A lunar rover's solar cells ride on the inner face of a door that covers the sloping back of its equipment housing and swings up to face the sun; this part is the door's skin, two a year. Measured up the slope from the housing's lower edge, the back is 1,800 mm wide up to 418 mm and narrows from there to 1,280 mm at 1,307 mm, where the hinges begin. Four modules of 370 × 560 mm and two of 300 × 560 mm are glued on, rectangular tubes welded to the inner face stiffen it, and a 12 mm thick drive arm on the centreline, with up to 229 N m, comes down from above, passes through the skin from 1,180 mm upward and ends in a toe that lies behind the skin down to 1,060 mm.

The tubes carry the bending, so the skin only has to hold the cells and cover the opening. Its area is about 2.1 m², and each millimetre of aluminium on it weighs 5.6 kg. I take 2 mm of 5052, which still welds cleanly to the tubes. A carbon sandwich would be lighter, and as it is flat it needs no mould, but the drive arm and the tubes can't be welded to it; the arm would need a fitting bonded in.

The outline follows the housing: 1,720 mm wide at the foot, 1,786 at 410 mm and 1,264 at the top edge, 1,290 mm up. The six corners are rounded to 60 mm, as people in suits pass them.

A closed slot would force the drive arm in from the front, where its toe, 120 mm longer than the slot reaches, would catch on the skin. I leave it open at the top edge, so that the arm slides down into place. It is 12.3 mm wide, 0.15 mm a side for the weld, and ends just below the place where the arm comes through. The sheet is laser-cut and stays flat. The laser leaves its edges square, and so they could cut a suit: I have the whole outline dressed to a full radius, 1 mm, before painting. Only the slot's edges stay square, for the weld. The program draws the outline's edges square too, and calls for the dressing in a comment.

CAD program (FreeCAD, mm):

```python
"""Rear panel."""

import math

import FreeCAD as App
import Part
from FreeCAD import Vector

WELD_GAP = 0.15
PANEL_T = 2
STRAP_FOOT = 1180
PANEL_ROWS = ((-10, 860), (410, 893), (1290, 632))  # up the slope, half width
DRIVE_STRAP_T = 12


def outline(points):
    """A closed outline; a third number rounds that corner."""
    corners = [Vector(x, y, 0) for x, y, radius in points]
    arcs = []
    for i, (x, y, radius) in enumerate(points):
        corner = corners[i]
        back = (corners[i - 1] - corner).normalize()
        ahead = (corners[(i + 1) % len(corners)] - corner).normalize()
        half_angle = back.getAngle(ahead) / 2
        setback = radius / math.tan(half_angle)
        middle = (back + ahead).normalize() * (radius / math.sin(half_angle) - radius)
        arcs.append((corner + back * setback, corner + middle, corner + ahead * setback))
    edges = []
    for i, (start, middle, end) in enumerate(arcs):
        edges.append(Part.Arc(start, middle, end).toShape())
        edges.append(Part.LineSegment(end, arcs[(i + 1) % len(arcs)][0]).toShape())
    return Part.Face(Part.Wire(edges))


def both_sides(half):
    """An outline that is symmetric about x = 0, from its right half."""
    return half + [(-p[0], *p[1:]) for p in half[::-1]]


# the outline's edges are dressed to a full radius, 1 mm, before painting; they are drawn square
panel = outline(both_sides([(half, up, 60) for up, half in PANEL_ROWS])).extrude(Vector(0, 0, PANEL_T))
slot_width = DRIVE_STRAP_T + 2 * WELD_GAP
panel = panel.cut(Part.makeBox(slot_width, 200, PANEL_T, Vector(-slot_width / 2, STRAP_FOOT - 0.5, 0)))

result = panel
Part.show(result)
```
